A worker sets a 12 kg magnetic carriage on a tank wall and pulls it off again by this grip, outdoors, with wet and gritty hands. Two posts of 304 stainless steel stand 99 mm apart on the carriage's flat side; measured from that side, their 7.9 mm round ends reach out 32 mm, and the grip's axis lies at 33 mm. The worst pull is 590 N, when someone tries to peel the carriage off bare steel without first using its release jack, and 300 grips are needed a year.

The grip is a plain 10 mm round bar. Pulled at its middle with 590 N and taken as simply resting on its posts, it bends with 590 × 99 / 4 = 14.6 N m. Over a section modulus of 98 mm³ that is 149 MPa, which 304 bears without yielding. The same steel as the posts can be welded to them, and needs no coating that hands and garnet would wear off.

Bright bar already has the right diameter, so only the ends are rounded and two seats milled. Each seat is an 8 mm pocket, 4 mm deep at the crown and still 2 mm at its sides. It locates the post before welding, and the joint is polished afterwards.

At 117 mm the bar runs 9 mm past each post's axis. The 4 mm rounding of its ends therefore stops 1 mm short of the pockets. Between bar and carriage there are 28 mm for the fingers, and about 91 mm between the posts for the hand.

The model, in FreeCAD:

```python
"""Handle bar. The origin is the middle of its axis. The posts enter from +X, where the carriage's side lies at x = 33."""

import FreeCAD as App
import Part
from FreeCAD import Vector

HANDLE_X = 49.5
HANDLE_D, HANDLE_L, HANDLE_END_R = 10, 117, 4
HANDLE_NECK = 8
HANDLE_POCKET = 4
BOTH = (-1, 1)
X = Vector(1, 0, 0)


def holes(d, places, way, depth):
    return [Part.makeCylinder(d / 2, depth, at, way) for at in places]


bar = Part.makeCylinder(HANDLE_D / 2, HANDLE_L, Vector(0, 0, -HANDLE_L / 2))
bar = bar.makeFillet(HANDLE_END_R, [e for e in bar.Edges if isinstance(e.Curve, Part.Circle)])
result = bar.cut(holes(HANDLE_NECK, [Vector(HANDLE_D / 2, 0, s * HANDLE_X) for s in BOTH], -X, HANDLE_POCKET))

Part.show(result)
```
